The backbone of an animatronic head is an upright steel plate, 6 mm thick. It is strong up and down but weak sideways. This part stiffens its left face between the head's pivot and the tube that carries the snout.

Positions are ahead of the pivot axis and above it, in the plane of the plate:
- the pivot's housing is 38 mm in diameter and stands 8.5 mm out of the left face;
- the snout tube, 20 mm square, begins at 237 and 207 mm and falls 14 degrees toward the front;
- a motor, 63 mm in diameter, lies along the left face from 122 to 222 mm ahead, with its axis 185 mm up. It comes within 2.5 mm of the plate;
- a hand may push the snout sideways with 150 N, 711 mm ahead.

One for each head, 40 a year. It is hidden, in damp air.

Sideways strength grows with the square of thickness, so I add a strap of 8 mm steel and weld it on all round. Strap and plate then act as 14 mm, and for the same width the plate alone has only 18% of that strength.

The straight way from pivot to snout runs into the motor. A strap of 8 mm would touch its can anywhere within 18 mm of the can's axis line. So the strap has a knee, at 212 mm ahead and 148 mm up, and passes under the can with about 2 mm to spare. From there it turns forward and ends close under the snout tube.

At the knee it is 30 mm wide. The push makes 150 × 499 = 75 N m there, and 30 × 14²/6 = 980 mm³ gives 76 MPa.

At the pivot it widens to 52 mm round a hole of 38.4 mm, so it can be welded to the housing as well. The outline is laser-cut mild steel, with the inside corners rounded to 10 mm.

The model, in build123d:

```python
"""Skull doubler. A strap, welded all round, that carries a sideways push from the snout tube to the nod's bush: 76 MPa with a hand's 150 N.

The origin is the jaw's pivot, 167.1 mm ahead of the head's pivot and 13.6 mm above it. X runs toward the snout and Y up,
and the face at z = 8 lies on the backbone's left face.
"""

import math
from dataclasses import dataclass
from build123d import *

SWING_X = 1090  # neck swing, upright
NOD = Vector(1450, 0, 1490)  # head nod
JAW = Vector(1610, 0, 1440)
SHOULDER = Vector(1050, 0, 1170)  # both arms
BREATH = Vector(570, 5, 960)  # the rocker that swells the belly
SWAY_X = -335
HEAD_PITCH = 22
HEAD = Pos(JAW) * Rot(0, HEAD_PITCH, 0)  # skull's frame: X toward the snout
PLATE = 6
THICK_PLATE = 8
CUT_PLAY = 0.4  # of a laser-cut hole over what is welded or set into it
COLUMN = 50
HIP = (40, 1135)  # x, z of the beam across the hips
CHORD = 40
BEAM = 30
DECK = HIP[1] + COLUMN / 2 + CHORD
SWING_SHAFT = 25
ARM_SHAFT = 17
STOP_PAST, LIPS_PAST = 2, 1  # degrees; the jaw's upper stop lies where its front teeth reach the gums
BIG_PIN, SMALL_PIN = (20, 25, 30, 38, 16), (12, 16, 22, 28, 8)  # pin, bush, its flange, housing, thread
YOKE_R = 26
NECK_RISE = 28
NECK = Pos(NOD) * Rot(0, -NECK_RISE, 0)  # the neck beam's frame: X toward the head
SPRING_UP = 75
DOUBLER_KNEE, DOUBLER_END = ((45, 134), 15), ((148, 152), 8)  # centre and radius, in the skull's side view
SIDE = Rot(90, 0, 0)  # stands a plate upright along the figure, facing its right
CRANK_Z = 6
CRANK_T = 12
CRANK_NOSE = 14
ROD_END = {10: (28, 10.5, 19, 14, 43, 15), 8: (24, 9, 16, 12, 36, 13)}  # head, its width, ball, its width, length, thread in use
SPACERS = {"Spacer M10": (10, 6), "Spacer M8": (8, 7), "Long spacer": (8, 17)}  # thread, length


def polar(r, degrees):
    return Vector(r * math.cos(math.radians(degrees)), r * math.sin(math.radians(degrees)))


def heading(v):
    return math.degrees(math.atan2(v.Y, v.X))


@dataclass
class Drive:
    """A worm gearmotor turns a crank round and round, anticlockwise, and its link rocks a lever.

    The crank is keyed. A lever with a clutch slips at the drive's peak wherever the crank stands, at dead centre too, so neither a bite nor
    a shove on the figure can put more than that into its link, crank and worm; the joint's stops take the rest of a shove.
    The nod's lever has no clutch, so its link, crank and worm must bear a shove on the head.
    The frame lies on the motor's plate, with Z along the joint's axis.
    """

    on: str
    moves: str
    frame: Location
    travel: tuple  # degrees about Z, from the pose as drawn
    lever: int
    lever_way: int  # in the middle of its travel
    link: int
    link_side: int  # the motor lies a quarter turn from the lever, this way round
    elbow: int  # which way the crank stands off the link
    can_way: int
    foot: tuple  # way and length of the motor plate's foot
    thread: int
    watts: int
    ratio: int
    torque: int  # N m at the joint
    speed: int  # degrees a second at the joint
    clutch: tuple = ()  # the shaft that the lever turns on, the radius of the clutch's bolt, and its way from the lever

    def __post_init__(self):
        swing = math.radians(self.travel[1] - self.travel[0]) / 2
        self.crank = math.ceil(self.lever * math.sin(swing))
        self.motor = polar(self.lever * math.cos(swing), self.lever_way) + polar(self.link, self.lever_way + 90 * self.link_side)
        self.tip = polar(self.lever, self.lever_way - sum(self.travel) / 2)
        span = self.tip - self.motor
        opening = math.degrees(math.acos((self.crank ** 2 + span.length ** 2 - self.link ** 2) / (2 * self.crank * span.length)))
        self.crank_way = heading(span) + self.elbow * opening
        self.pin = self.motor + polar(self.crank, self.crank_way)
        # The jaw's switch marks it shut and the belly's breathed out; the others mark the middle
        self.home_way = {"jaw": heading(span), "belly": heading(-span)}.get(self.moves, self.crank_way + 180)
        self.switch = Pos(self.motor) * Rot(0, 0, self.home_way) * Pos(self.crank + CRANK_NOSE, 0)
        self.case = Pos(self.motor) * Pos(0, 0, -PLATE) * Rot(0, 0, self.can_way)
        self.stops = (self.travel[0] - STOP_PAST, self.travel[1] + (LIPS_PAST if self.moves == "jaw" else STOP_PAST))
        self.spacer = "Long spacer" if self.moves == "jaw" else f"Spacer M{self.thread}"  # on the crank
        self.plane = self.frame * Pos(0, 0, CRANK_Z + CRANK_T + SPACERS[self.spacer][1] + ROD_END[self.thread][3] / 2)  # of the link
        if self.clutch:
            self.bolt = polar(self.clutch[1], heading(self.tip) + self.clutch[2])
            self.slip = self.travel[1] - self.stops[0] + 1  # each way: the joint reaches either stop from either end of the lever's swing


DRIVES = {
    "Neck": Drive("frame", "neck", Pos(SWING_X, 0, DECK + PLATE), (-20, 20), 130, 95, 241, 1, 1, 180, (-90, 113), 10,
                  100, 180, 40, 21, (SWING_SHAFT, 75, -15)),
    "Nod": Drive("neck", "head", Pos(NOD.X, BEAM / 2, NOD.Z) * SIDE, (-12, 12), 150, -70, 280, -1, -1, 99, (90 + NECK_RISE, 113), 10,
                 100, 150, 70, 15),
    "Jaw": Drive("head", "jaw", HEAD * Pos(0, -PLATE / 2, 0) * SIDE, (-5, 30), 100, 180, 135, -1, 1, 0, (), 8,
                 60, 60, 15, 55, (SMALL_PIN[0], 30, 180)),
    "Arm": Drive("frame", "arms", Pos(SHOULDER.X, -CHORD / 2, SHOULDER.Z) * Rot(-90, 0, 0), (-15, 15), 100, 90, 195, 1, 1, 180, (-90, 118), 8,
                 40, 90, 20, 31, (ARM_SHAFT, 40, 0)),
    "Tail": Drive("frame", "tail", Pos(SWAY_X, 0, DECK + PLATE), (-15, 15), 115, 90, 225, -1, -1, 180, (-90, 123), 10,
                  60, 150, 35, 19, (SWING_SHAFT, 75, 0)),
    "Breath": Drive("frame", "belly", Pos(BREATH.X, CHORD / 2, BREATH.Z) * SIDE, (-1, 7), 295, 180, 135, -1, 1, 0, (90, 95), 8,
                    30, 120, 30, 6),  # 15 breaths a minute; only the belly's foam loads it, so it needs no clutch
}


def belt(*circles):
    """The outline that a belt would take round these circles (centre, radius), which follow each other anticlockwise."""
    circles = [(Vector(c), r) for c, r in circles]
    ways = [heading(b - a) - math.degrees(math.acos((r - s) / (b - a).length))
            for (a, r), (b, s) in zip(circles, circles[1:] + circles[:1])]
    edges = []
    for k, (centre, r) in enumerate(circles):
        (ahead, s), wrap = circles[(k + 1) % len(circles)], (ways[k] - ways[k - 1]) % 360
        edges.append(Edge.make_three_point_arc(*(centre + polar(r, ways[k - 1] + wrap * i / 2) for i in range(3))))
        edges.append(Edge.make_line(centre + polar(r, ways[k]), ahead + polar(s, ways[k])))
    return Face(Wire(edges))


def plate(sketch, thickness):
    with BuildPart() as p:
        extrude(sketch.sketch, amount=thickness, dir=(0, 0, 1))
    return p.part


def blend(radius):
    """Rounds every inside corner of the sketch in hand."""
    offset(amount=radius)
    offset(amount=-radius)


def in_skull(place):
    """A place of the figure, as a point of the skull's side view."""
    p = (HEAD.inverse() * place).position
    return Vector(p.X, p.Z)


SKULL_NOD, SKULL_LEVER, SKULL_SPRING = (in_skull(p)
                                        for p in (Pos(NOD), DRIVES["Nod"].frame * Pos(DRIVES["Nod"].tip), NECK * Pos(0, 0, SPRING_UP)))


def doubler_outline():
    return belt((SKULL_NOD, YOKE_R), DOUBLER_KNEE) + belt(DOUBLER_KNEE, DOUBLER_END)


with BuildSketch() as s:
    add(doubler_outline())
    blend(10)
    with Locations(SKULL_NOD):
        Circle((BIG_PIN[3] + CUT_PLAY) / 2, mode=Mode.SUBTRACT)

result = plate(s, THICK_PLATE)
```
